The bridge of a laser engraver needs a beam that carries a moving head of 0.5 kg between two end plates, whose inner faces are 521 mm apart. Positions count from the beam's middle, positive to the left. Each plate is held by two M4 screws on the centreline, 5 mm to the front and rear, and must sit square. A guide rail 12 mm wide lies on the front, its centreline 4 mm below the beam's, with M3 screws every 25 mm out to ±200 and at ±228.5 mm. On the rear centreline, M4 screws hold a motor bracket at −245 and −223, hose clips at −170 and −80, and an idler bracket at 226 and 245 mm. A switch bracket takes an M4 screw on top at 250 mm. The head should not sag visibly as it crosses. Make 20,000 a year for indoor use.

Straightness under the rail matters most, and it comes from a 20 mm square extrusion in 6063-T6. A rebate 1 mm deep runs along the front. The rail lies in it against the shoulder, so it needs no separate alignment.

Two voids lighten the section. They lie on one diagonal, which leaves the other two corners solid for a pair of 3 mm dowels at each end. The dowels square the plates, and the M4 screws only clamp. The rear M4 threads run 7.5 mm deep into the web between the voids. The top threads go 11.2 mm deep because they cross the upper void; a second one at 237 mm is spare.

The second moment is about 11,000 mm⁴. A 4.9 N head at mid-span bends the beam by 4.9 × 521³ / (48 × 69,000 × 11,000) = 0.02 mm.

CAD program (FreeCAD, mm):

```python
"""Gantry beam."""

import math
import FreeCAD as App
import Part
from FreeCAD import Vector

UP, DOWN = Vector(0, 0, 1), Vector(0, 0, -1)
REAR, FRONT = Vector(1, 0, 0), Vector(-1, 0, 0)
BOTH = (-1, 1)
PITCH = {2: 0.4, 2.5: 0.45, 3: 0.5, 4: 0.7, 5: 0.8, 8: 0.75, 9: 0.5}  # ISO metric: coarse to M5, fine above
DRILL_POINT = 118
FRAME_W = 510
BEAM = 20
SIDE_Y = (FRAME_W - BEAM) / 2
BEAM_R = 0.5
BELT_PITCH = 2
PULLEY_TEETH = 20
TRAVEL_PER_TURN = PULLEY_TEETH * BELT_PITCH
WHEEL_RIB = 1
WHEEL_BEARING = (5, 8.5, 8.52, 16, 5)
HUB_W = 2 * WHEEL_BEARING[4] + WHEEL_RIB
LONG_SPACER = 10
PLATE_Y = SIDE_Y + HUB_W / 2 + LONG_SPACER
GANTRY_L, GANTRY_Z = 2 * PLATE_Y, 179
GANTRY_VOIDS = [(-2.5, 5.2, 10, 4), (4, -5.2, 7, 4)]
DOWELS = [(s * 5.5, s * 6) for s in BOTH]
DOWEL_SEAT = (2.98, 7)
GANTRY_END_SCREWS, SPARE_HOLE_Y = (-5, 5), 237
X_BELT_L = 1000
X_MOTOR_Y = -237
IDLER_Y = X_MOTOR_Y + (X_BELT_L - TRAVEL_PER_TURN) / 2
MOTOR_BRACKET_SCREWS, IDLER_BRACKET_SCREWS = (-8, 14), (-17, 2)
CLIPS_Y = (-170, -80)
RAIL_W = 12
RAIL_PITCH = 25
RAIL_HOLES = 19
RAIL_Z, RAIL_SEAT = 175, 1  # it lies in a rebate of the beam, against the shoulder
RAIL_X = RAIL_SEAT - BEAM / 2
STOP_Y = 228.5  # the rail is ordered with its stops' holes outside the pitch, which leaves 400 after homing
RAIL_SCREWS_Y = [-STOP_Y, *[(k - RAIL_HOLES // 2) * RAIL_PITCH for k in range(1, RAIL_HOLES - 1)], STOP_Y]
X_BRACKET_SCREW_Y = 250


def on(point, way):
    """A place at the point, its z along the way."""
    return App.Placement(Vector(*point), App.Rotation(UP, way))


def across(side):
    return Vector(0, side, 0)


def point_length(d):
    return d / 2 / math.tan(math.radians(DRILL_POINT / 2))


def tap_drill_depth(m, depth):
    return depth + 2 * PITCH[m]


def drilled(d, depth, top=0):
    """A blind hole that goes down from z = top to -depth, and ends in the drill's point."""
    hole = Part.makeCylinder(d / 2, top + depth, Vector(0, 0, top), DOWN)
    return hole.fuse(Part.makeCone(d / 2, 0, point_length(d), Vector(0, 0, -depth), DOWN))


def tapped(m, depth):
    """A blind thread that goes down from z = 0, with its pilot hole."""
    core, floor = m - PITCH[m], tap_drill_depth(m, depth)
    thread = Part.makeCylinder(m / 2, depth, Vector(0, 0, 0), DOWN)
    return thread.fuse(drilled(core, floor, -depth))


GANTRY_REAR_Y = [*[X_MOTOR_Y + y for y in MOTOR_BRACKET_SCREWS], *CLIPS_Y, *[IDLER_Y + y for y in IDLER_BRACKET_SCREWS]]
GANTRY_THREADS = [
    (3, 6, [on((RAIL_X, y, RAIL_Z - GANTRY_Z), FRONT) for y in RAIL_SCREWS_Y]),
    (4, 7.5, [on((BEAM / 2, y, 0), REAR) for y in GANTRY_REAR_Y]),
    (4, 11.2, [on((0, y, BEAM / 2), UP) for y in (X_BRACKET_SCREW_Y, SPARE_HOLE_Y)]),
    (4, 7.5, [on((x, s * PLATE_Y, 0), across(s)) for s in BOTH for x in GANTRY_END_SCREWS]),
]
GANTRY_DOWELS = [on((x, s * PLATE_Y, z), across(s)) for s in BOTH for x, z in DOWELS]


def rounded_bar(x, z, w, h, r):
    """A bar as long as the gantry, centred on (x, z), its long edges rounded."""
    bar = Part.makeBox(w, GANTRY_L, h, Vector(x - w / 2, -GANTRY_L / 2, z - h / 2))
    return bar.makeFillet(r, [e for e in bar.Edges if e.Length > GANTRY_L - 1])


def gantry_profile():
    beam = rounded_bar(0, 0, BEAM, BEAM, BEAM_R)
    rebate_top = RAIL_Z - GANTRY_Z + RAIL_W / 2
    beam = beam.cut(Part.makeBox(BEAM, GANTRY_L, BEAM, Vector(RAIL_X - BEAM, -GANTRY_L / 2, rebate_top - BEAM)))
    for x, z, w, h in GANTRY_VOIDS:
        beam = beam.cut(rounded_bar(x, z, w, h, 1))
    return beam


part = gantry_profile()
for m, depth, places in GANTRY_THREADS:
    hole = tapped(m, depth)
    part = part.cut([hole.transformed(place.toMatrix()) for place in places])
seat = drilled(*DOWEL_SEAT)
part = part.cut([seat.transformed(place.toMatrix()) for place in GANTRY_DOWELS])

result = part
Part.show(result)
```
